Background: this is the middle of a robot joint's housing. It spaces the motor's end shield from the gear's fixed plastic ring. Zero is the back face of that ring, z toward the shield.

- Gear ring: 98.9 mm across, 8 mm long, from z = -8 to 0. A lip of 81.9 mm stands 1 mm out of its back.
- A plastic bearing housing, 105 mm across, ends at z = -8 mm.
- End shield: its shoulder is at z = 19 mm, and a 98.9 mm spigot reaches back to z = 16 mm. Its motor cup, 76 mm across, begins at z = 5.5 mm.
- Eight M4 tie screws at 46 mm radius clamp the whole stack. Four 6 mm dowels at 45 mm radius run from shield to gear ring and carry the torque. The nearest screws lie 22.5° to either side of each dowel.
- Shield and gear ring must stay in line under 25 N m of tilting.
- Outside diameter 105 mm at most.
- 400 a year.

The piece is clamped for years and keeps two others in line, so plastic, which creeps, is out. I turn it from aluminium 6061-T6 tube and anodise it.

It is a sleeve 103 mm outside and 99 mm inside, which slides over the gear ring at one end and the shield's spigot at the other with 0.1 mm of play. The wall is 2 mm, and 25 N m of tilting gives only 1.6 MPa.

An inner flange, 3 mm thick with an 82 mm bore, bears on the back of the gear ring, and the ring's lip centres in it. The sleeve reaches on over the ring but ends 0.2 mm short of the bearing housing. If it touched there too, the clamping force might bypass the gear ring and leave it loose.

The flange has eight 4.5 mm holes for the screws and four of 6.1 mm for the dowels. The dowels pass with play, so the drum does not disturb their fit in shield and ring.

CAD program (FreeCAD, mm):

```python
"""Large drum. The back face of the gear ring, zero in the brief, is at z = 28 here; z points toward the shield in both."""

import math
import FreeCAD as App
import Part
from FreeCAD import Vector

CLEAR = {2.5: 2.9, 3: 3.4, 4: 4.5, 5: 5.5}  # clearance holes
LEAD_IN = 0.4
body_d = 103
screw = 4
drum_from = 20.2
drum_to = 47
tie_r = 46
dowel_d = 6
spline_to = 28
drum_bore = 99
drum_flange = (82, 3)
TIES = 8
TIE_CLOCK = 7.5
SPLINE_DOWEL_R = 45
SPLINE_DOWEL_HOLES = (4, 75)
RUNNING = 0.1


def polar(r, angle):
    return r * math.cos(math.radians(angle)), r * math.sin(math.radians(angle))


def circle_of(r, count, first=0):
    return [polar(r, first + 360 * k / count) for k in range(count)]


def chamfered(points):
    """The (radius, z) corners of a turned piece, from (diameter, z) corners; a third number chamfers that corner."""
    out = []
    for before, (d, z, *cut), after in zip(points[-1:] + points[:-1], points, points[1:] + points[:1]):
        here = Vector(d / 2, 0, z)
        if cut:
            for p in (before, after):
                toward = Vector(p[0] / 2, 0, p[1]) - here
                toward.normalize()
                out.append(here + toward * cut[0])
        else:
            out.append(here)
    return out


def section(points):
    corners = chamfered(points)
    return Part.Face(Part.makePolygon(corners + corners[:1]))


def holes(points, d, start, end):
    """Round holes along z, to be taken from a piece."""
    return [Part.makeCylinder(d / 2, end - start, Vector(x, y, start)) for x, y in points]


SPLINE_DOWELS = circle_of(SPLINE_DOWEL_R, *SPLINE_DOWEL_HOLES)


def drum_profile():
    """At its front the drum stands clear of the bearing housing, and bears on the gear ring alone."""
    bore, t = drum_flange
    return [
        (body_d, drum_from, 0.3),
        (body_d, drum_to, 0.3),
        (drum_bore, drum_to, LEAD_IN),
        (drum_bore, spline_to + t),
        (bore, spline_to + t),
        (bore, spline_to),
        (drum_bore, spline_to),
        (drum_bore, drum_from, LEAD_IN),
    ]


part = section(drum_profile()).revolve(Vector(0, 0, 0), Vector(0, 0, 1), 360)
flange_to = spline_to + drum_flange[1]
part = part.cut(
    holes(circle_of(tie_r, TIES, TIE_CLOCK), CLEAR[screw], spline_to, flange_to)
    + holes(SPLINE_DOWELS, dowel_d + RUNNING, spline_to, flange_to)
)

result = part
Part.show(result)
```
